Please design the jaw that carries a tube-piercing head on locking pliers. Coordinates are from the moving jaw's pivot, y running back along the handle and x toward the moving jaw.

The head sits in a steel collar 21 mm across and 10 mm wide, centred at (−0.5, −56.1), its axis turned 19 degrees from x toward +y. Piercing pushes the collar back along that axis with 800 N, and a badly set tool with up to 3,000 N. The collar joins the jaw permanently.

At the rear the jaw sits between two sheet cheeks and sets their spacing at 6.4 mm, since a 6.0 mm moving jaw must turn freely beside it. Two 5 mm rivets pass through at (−10.2, −10.3) and (−6.2, 11.5). The moving jaw's boss sweeps a radius of 5.6 mm about the pivot, and the handle's rounded inside back lies at x = −16.5 there. Expect damp and oil. Quantity: 20,000 a year.

The section beside the pivot decides the material. The thrust acts 46 mm from the front rivet, and the rivets are 22 mm apart, so the rear rivet takes 800 × 46 / 22 = 1,700 N. Only about 9 mm of depth fits between boss and handle back. That neck sees roughly 260 MPa, and nearly 1,000 MPa at 3,000 N, so the jaw is 42CrMo4, drop forged, hardened and nickel plated.

Forging asks for a parting in the middle plane, 5 degrees of draft and round edges. It does not hold the thickness closely enough for 0.2 mm of side play, so the shank is ground to 6.4 mm where the cheeks cover it.

The nose swells to 10 mm thick, and a 21 mm round seat milled across it gives the collar's weld a long land. A 9 mm thick pad behind the nose carries teeth, and a second short row lies nearer the pivot.

The model, in FreeCAD:

```python
"""Fixed jaw."""

import math

import FreeCAD as App
import Part
from FreeCAD import Vector

JAW_T = 6
SIDE_PLAY = 0.2
FIXED_T = JAW_T + 2 * SIDE_PLAY  # the fixed jaw is riveted tight, and keeps the cheeks off the moving jaw
RIVET_D = 5
WALL_PLAY = 0.1
RIVET_HOLE = RIVET_D + WALL_PLAY
JAW_RIVETS = [(-10.2, -10.3), (-6.2, 11.5)]
HEAD_AT, HEAD_ANGLE = (-0.5, -56.1), 19
COLLAR_D = 21
COLLAR_W = 10
MID = COLLAR_D / 2  # the collar's radius; the jaw's middle plane is z = 0
DRAFT, EDGE_R, PAD_T = 5, 0.8, 9
FIXED_JAW = [(-8.2, -49.9, 1.5), (-9.9, -44.3, 3), (-17.9, -24.5, 4), (-17.7, -21.8, 1.5), (-16.7, -20.2, 2),
             (-15.3, 0, 30), (-13.5, 17.5, 2.5), (-1, 17.5, 3), (-1, 7, 1.5), (-5.9, 4.4, 5), (-5.9, -3.6, 8),  # the shank fills the handle's back
             (1.2, -14, 2), (1.2, -22, 1.5), (-1.6, -25.5, 3), (-1, -33, 20), (1.6, -46.5, 1.5)]
FIXED_FOOT = [(6, -51, 1), (-7, -51, 1), (-10, -29, 5), (-3.5, -23.2, 3), (6, -23.2, 1)]
FIXED_CROWN = [(5, -50.5, 0.5), (-0.5, -50.5, 0.5), (-4.5, -31, 2), (-2.6, -26.5, 1), (5, -26.5, 0.5)]
FIXED_TEETH = [(-2.8, -28), (-2.7, -30.3), (-2.4, -32.6), (-2, -34.9), (-1.5, -37.2), (-1, -39.5), (-0.5, -41.8)]  # roots
ANVIL_TEETH = [(0.5, -20.5 + 1.6 * k) for k in range(4)]
BOSS_T, BOSS_L = 10, 3.5
Z = Vector(0, 0, 1)


def at_head(shape):
    """A piece drawn about the origin, turned and moved to the head."""
    return shape.rotated(Vector(0, 0, 0), Z, HEAD_ANGLE).translated(Vector(*HEAD_AT, 0))


def rounded(corners, z=0, inset=0):
    """A wire at height z, inset within corners (x, y, radius), which run clockwise."""
    points = [Vector(x, y, z) for x, y, _ in corners]
    arcs = []
    for i, (_, _, r) in enumerate(corners):
        corner = points[i]
        back = (points[i - 1] - corner).normalize()
        ahead = (points[(i + 1) % len(points)] - corner).normalize()
        bisector = (back + ahead).normalize()
        half = back.getAngle(ahead) / 2
        centre = corner + bisector * (r / math.sin(half))
        # an inset tightens the outer corners and widens the inner ones
        scale = (r - inset if back.cross(ahead).z > 0 else r + inset) / r
        start = centre + (corner + back * (r / math.tan(half)) - centre) * scale
        middle = centre - bisector * (r * scale)
        end = centre + (corner + ahead * (r / math.tan(half)) - centre) * scale
        arcs.append((start, middle, end))
    edges = []
    for arc, following in zip(arcs, arcs[1:] + arcs[:1]):
        edges.append(Part.Arc(*arc).toShape())
        edges.append(Part.LineSegment(arc[2], following[0]).toShape())
    return Part.Wire(edges)


def drafted(corners, height):
    top = rounded(corners, height, height * math.tan(math.radians(DRAFT)))
    return Part.makeLoft([rounded(corners), top], True, True)


def forged_half(corners, thick, foot, crown):
    """The upper half of a jaw: a drafted plate with a round edge, and the pad that carries the teeth."""
    pad = Part.makeLoft([rounded(foot, JAW_T / 2 - 1), rounded(crown, PAD_T / 2)], True)
    pad = pad.common(drafted(corners, PAD_T / 2))
    plate = drafted(corners, thick / 2)
    top = max(plate.Faces, key=lambda face: face.CenterOfMass.z)
    return plate.makeFillet(EDGE_R, top.Edges).fuse(pad)


def grooves(roots, angle):
    """Square vees, as between a jaw's teeth, which open toward angle."""
    vee = Part.makeBox(3, 3, 2 * BOSS_T, Vector(0, 0, -BOSS_T)).rotated(Vector(0, 0, 0), Z, angle - 45)
    return [vee.translated(Vector(x, y, 0)) for x, y in roots]


def fixed_jaw_forging():
    profile = [(0, 0), (MID + BOSS_L, 0), (MID + BOSS_L, FIXED_T / 2), (MID, BOSS_T / 2), (0, BOSS_T / 2), (0, 0)]
    outline = Part.makePolygon([Vector(-COLLAR_W, y, z) for y, z in profile])
    head = at_head(Part.Face(outline).extrude(Vector(2 * COLLAR_W, 0, 0)))
    half = head.common(drafted(FIXED_JAW, BOSS_T / 2))
    half = half.fuse(forged_half(FIXED_JAW, FIXED_T, FIXED_FOOT, FIXED_CROWN)).removeSplitter()
    return half.fuse(half.mirror(Vector(0, 0, 0), Z)).removeSplitter()


# the collar's seat
seat = at_head(Part.makeCylinder(COLLAR_D / 2, 2 * COLLAR_W, Vector(-COLLAR_W, 0, 0), Vector(1, 0, 0)))
rivet_holes = [Part.makeCylinder(RIVET_HOLE / 2, 2 * BOSS_T, Vector(x, y, -BOSS_T)) for x, y in JAW_RIVETS]

result = (
    fixed_jaw_forging()
    .cut(grooves(FIXED_TEETH + ANVIL_TEETH, 0))
    .cut(seat)
    .cut(rivet_holes)
    .removeSplitter()
)
Part.show(result)
```
